- The dog rides on a drill's vertical depth screw, M12, and stops the quill by landing on the head. It travels 240 mm and must not turn with the screw.
- Plan positions count from the screw's axis. Head wall: 16 mm behind. Front panel: 29.5 mm in front. Side room: 39 mm left, 61 mm right.
- Landing ledge: 17 mm round the screw, with a 20.5 mm hole. On landing, the pointer's line must be 12 mm above it.
- Pointer: its 6.4 mm neck reaches through a 7 mm panel slot to a face 28 mm in front; two M3 screws, 10 mm apart vertically.
- Limit switch: 39 mm right, 2 mm behind. Its body ends 6 mm above the ledge, its free plunger 16 mm. An M5 set screw with lock nut must press it, adjustably, before landing.
- At the top, the screw ends 12 mm above the pointer's line.
- Landing force: 2 kN.
- 300 a year.

Three things meet in this block: a nut, a hard stop and a switch finger. I mill it from C45 in one piece, so their heights can't shift against each other, and blacken it.

The body is 30 mm wide and 24 mm high, with the M12 thread through its full height. The pointer sits at mid-height, 12 mm above the underside, so it reads zero on landing. About 650 mm² meets the ledge: 2,000 N / 650 mm² = 3 MPa.

The flat back runs 0.3 mm from the head's wall. When the screw turns, the back touches the wall and the dog has to climb or sink instead. Clockwise from above, the back's left end, 14 mm from the axis, meets the wall after 0.3 / 14 = 0.021 rad; by then the pointer's neck, 31 mm in front, has moved 0.7 mm. A 7 mm slot leaves it only 0.3 mm a side, so the pointer would rub on the panel before the back touched. I'm therefore asking the front panel's designer for a slot 8 mm wide, which leaves (8 - 6.4) / 2 = 0.8 mm a side.

A wing reaches 46 mm to the right, over the switch, and carries the M5 screw. It is only the top 8 mm of the height. On landing its underside is 10 mm above the switch body, whereas a wing of full height would strike it. Eight millimetres still gives the M5 thread 1.6 diameters.

The part in FreeCAD (millimetres):

```python
"""Depth dog.

The origin is on the screw's axis at the pointer's line, so the face that lands on the ledge is at z = -12; x points right, y back.
PANEL_Y, BAY_BACK, DEPTH_X and DEPTH_Y count from the spindle's axis.
"""

import math
import FreeCAD as App
import Part
from FreeCAD import Vector

RIGHT = Vector(1, 0, 0)
UP = Vector(0, 0, 1)

PITCH = {3: 0.5, 4: 0.7, 5: 0.8, 6: 1, 8: 1.25, 10: 1.5, 12: 1.75, 16: 2}
PANEL_Y = -105
BAY_BACK = -58
DEPTH_X = 7
DEPTH_Y = -74
DOG_H = 24
DEPTH_SCREW = 12
POINTER_D, POINTER_LENGTH, POINTER_GRIP = 3, 12, 7
POINTER_SCREWS = [App.Placement(Vector(0, PANEL_Y - 4 - DEPTH_Y, z), App.Rotation(RIGHT, 90)) for z in (-5, 5)]  # each place: under the head, z toward the head
TRIP_D, DOG_WING = 5, (46, 4)  # a set screw with a lock nut in the dog's wing (its end and underside)
TRIP_SEAT = Vector(46 - DEPTH_X, -72 - DEPTH_Y, DOG_H / 2)


def outline(points, r):
    """A right-angled polygon as a face; a third number rounds that corner, r all the others."""
    arcs = []
    for i, p in enumerate(points):
        radius = p[2] if len(p) > 2 else r
        corner = Vector(p[0], p[1], 0)
        before = (Vector(*points[i - 1][:2]) - corner).normalize() * radius
        after = (Vector(*points[(i + 1) % len(points)][:2]) - corner).normalize() * radius
        middle = corner + (before + after) * (1 - math.sqrt(0.5))
        arcs.append((corner + before, middle, corner + after))
    edges = []
    for i, arc in enumerate(arcs):
        edges.append(Part.LineSegment(arcs[i - 1][2], arc[0]).toShape())
        edges.append(Part.Arc(*arc).toShape())
    return Part.Face(Part.Wire(edges))


def tapped(d, depth, place, start=0):
    """A blind thread at its major diameter, with the core hole three pitches deeper."""
    core, floor = (d - PITCH[d]) / 2, depth + 3 * PITCH[d]
    points = [(0, start), (d / 2, start), (d / 2, -depth), (core, -depth), (core, -floor), (0, -floor - 0.6 * core), (0, start)]
    section = Part.Face(Part.makePolygon([Vector(x, 0, z) for x, z in points]))
    tool = section.revolve(Vector(0, 0, 0), UP, 360)
    return tool.transformed(place.toMatrix())


front, back, (end, underside) = PANEL_Y + 3 - DEPTH_Y, BAY_BACK - 0.3 - DEPTH_Y, DOG_WING
section = outline([(-15, front), (15, front), (15, -6, 6), (end, -6), (end, back), (-15, back)], 1)
section.translate(Vector(0, 0, -DOG_H / 2))
dog = section.extrude(Vector(0, 0, DOG_H))
dog = dog.cut(Part.makeBox(end - 15, back - front, underside + DOG_H / 2, Vector(15, front, -DOG_H / 2)))
dog = dog.cut(Part.makeCylinder(TRIP_D / 2, 2 * DOG_H, TRIP_SEAT - UP * DOG_H))
dog = dog.cut(Part.makeCylinder(DEPTH_SCREW / 2, 2 * DOG_H, Vector(0, 0, -DOG_H)))
for place in POINTER_SCREWS:
    dog = dog.cut(tapped(POINTER_D, POINTER_LENGTH + 2 * PITCH[POINTER_D], place, -POINTER_GRIP))

result = dog.removeSplitter()
Part.show(result)
```
